In a cylinder with rods out of both ends, each piston sits between two half rods. An M4 stud, tightened to 1.5 N m, pulls the halves together. This part closes off the piston's ring magnet and passes the clamping force on.

Measure from the piston's front face. The piston is 10.8 mm long with a 6 mm bore. Its last 2.2 mm is a hub of 9.8 mm diameter that carries the magnet, 15 x 10 x 2 mm. The rear half rod is 7.99 mm in diameter at its shoulder. Each half has a spigot 5.98 mm in diameter and 6.15 mm long, and the two spigots must not touch. Everything runs in a 16 mm bore without rubbing on it. The magnet works switches outside the body. 6,000 a year, two to a cylinder.

The two spigots together are 12.3 mm long and the piston only 10.8 mm. A disc 2 mm thick makes the stack 12.8 mm and keeps the spigots 0.5 mm apart, so the stud's pull goes through the shoulders.

The disc is 15.6 mm in diameter. It covers the 15 mm magnet and clears the bore by 0.2 mm all round. Its 6 mm bore is reamed to sit on the rear spigot.

I turn it from 6061-T6, which is not magnetic and so leaves the switch's field alone. Both faces must be parallel, because they set the two half rods in line; it is parted off and then faced. The stud pulls with about 1.5 / (0.2 x 0.004) = 1,875 N. On the 18 mm² under the rod's shoulder that is 104 MPa, less than half the alloy's yield.

The part in build123d (millimetres):

```python
"""Magnet holder. Closes the magnet's seat on a through rod, between the piston's hub and the shoulder of the rear half.
The face z = 0 lies on the hub, 10.8 mm behind the piston's front face; z points to the rear."""

from build123d import *

EDGE = 0.3  # lead-in and edge chamfer
SMALL_EDGE = 0.2
PISTON_D, PISTON_BORE = 15.6, 6
HOLDER_L = 2
LOW = (Align.CENTER, Align.CENTER, Align.MIN)

with BuildPart() as holder:
    Cylinder(PISTON_D / 2, HOLDER_L, align=LOW)
    chamfer(holder.edges().filter_by(GeomType.CIRCLE), EDGE)
    Hole(PISTON_BORE / 2)
    chamfer(holder.edges().filter_by(GeomType.CIRCLE).group_by(SortBy.RADIUS)[0], SMALL_EDGE)

result = holder.part
```
